- A spot-welding gun's moving arm hangs between two lever plates, one on each side. The plates turn about 16° on a pivot, and an actuator pushes their upper ends.
- Datum is the pivot, a 25 mm pin. Bronze bushes run on it, 32 mm outside, with a flange 42 mm across and 2 mm thick.
- The actuator's eye turns on a 20 mm pin at 212 mm left and 193 mm up.
- Four M16 bolts hold the arm, at (−109, 0), (−109, −50), (−168, −36) and (−168, −82) mm.
- The electrode is 445 mm below the pivot.
- The actuator pushes with up to 10 kN, shared by both plates, at a lever of 240 mm.
- Between the insulated arm and the gun's fixed side plate there are 19.25 mm for plate and bush flange.
- 1,000 a year.

Of the 19.25 mm available, the bush flange takes 2. A 17 mm plate leaves 0.25 mm of play.

Each plate carries 5 kN from the rod. The limb down from the rod pin is 68 mm wide where it starts to spread, about 80 mm below the pin. The bending moment there is 5 × 76 = 380 N m, and the stress 380,000/(17 × 68²/6) = 29 MPa. That is low for 7075-T6, as it should be, since flexing would move the electrode. Below the limb the plate widens round the four bolts and the pivot.

The pivot's reaction is about 7.6 kN a plate, or 15 MPa on 20 mm of bush. The rod pin's bore is reamed 0.03 mm under size, so the pin stays fast in the plates and turns only in the actuator's eye.

The outline is milled out of plate. It is flat, and one part serves both sides. For that the bush's bore has a 0.6 mm lead-in at both ends: with one on one face only, the bush on one side of the gun would be pressed in from the other face, over a sharp edge.

The model, in FreeCAD:

```python
"""Lever plate. The origin is the middle of the robot's tool flange, with x to the right and y up; the pivot, the brief's datum, is at (-66, -474)."""

import math
import FreeCAD as App
import Part
from FreeCAD import Vector

PRESS = 0.03
LEAD = 0.6
CLEARANCE = {3: 3.2, 5: 5.5, 6: 6.6, 8: 9, 10: 11, 12: 13.5, 16: 17.5, 20: 22}

LEVER_THICK = 17
LEVER = [(-309, -266, 20), (-275, -252, 20), (-245, -264, 12), (-243, -316, 40), (-254, -362, 40), (-231, -418, 50), (-193, -443, 40), (-110, -435, 100), (-26, -435, 36), (-26, -512, 36),
         (-113, -536, 60), (-160, -546, 30), (-207, -586, 15), (-260, -586, 15), (-273, -539, 40), (-320, -449, 40), (-322, -363, 60), (-309, -310, 60)]
GUN_PIVOT = (-66, -474)
ROD_PIN = (-278, -281)
SMALL_PIN = 20
BUSH_D = 32
JAW_MIDDLE = -80
JAW_HALF = 112
ARM_TIP = -742
ARM_BOLTS = [(-17, 268), (-17, 218), (42, 232), (42, 186)]


def corners(points):
    """Each corner of an outline as (start, middle, end). The third number rounds it."""
    out = []
    for before, here, after in zip([points[-1], *points], points, [*points[1:], points[0]]):
        p, size = Vector(here[0], here[1], 0), here[2]
        a = (Vector(before[0], before[1], 0) - p).normalize()
        b = (Vector(after[0], after[1], 0) - p).normalize()
        half = a.getAngle(b) / 2
        back = size / math.tan(half)
        out.append((p + a * back, p + (a + b).normalize() * (size / math.sin(half) - size), p + b * back))
    return out


def outline(points):
    turns, edges = corners(points), []
    for (start, middle, end), (following, _, _) in zip(turns, [*turns[1:], turns[0]]):
        edges.append(Part.Arc(start, middle, end).toShape())
        if (following - end).Length > 1e-6:
            edges.append(Part.LineSegment(end, following).toShape())
    return Part.Face(Part.Wire(edges))


def drill(point, d):
    return Part.makeCylinder(d / 2, LEVER_THICK + 2, Vector(point[0], point[1], -1))


def pivot_bore():
    """The bush's bore, with a lead-in at both ends."""
    r = BUSH_D / 2
    profile = [(0, 0), (r + LEAD, 0), (r, LEAD), (r, LEVER_THICK - LEAD), (r + LEAD, LEVER_THICK), (0, LEVER_THICK), (0, 0)]
    face = Part.Face(Part.makePolygon([Vector(x, 0, z) for x, z in profile]))
    bore = face.revolve(Vector(0, 0, 0), Vector(0, 0, 1), 360)
    return bore.translated(Vector(*GUN_PIVOT, 0))


def make_lever_plate():
    plate = outline(LEVER).extrude(Vector(0, 0, LEVER_THICK))
    tools = [pivot_bore()]
    tools += [drill((JAW_MIDDLE - JAW_HALF - x, ARM_TIP + z), CLEARANCE[16]) for x, z in ARM_BOLTS]
    tools.append(drill(ROD_PIN, SMALL_PIN - PRESS))
    return plate.cut(tools)


result = make_lever_plate()
Part.show(result)
```
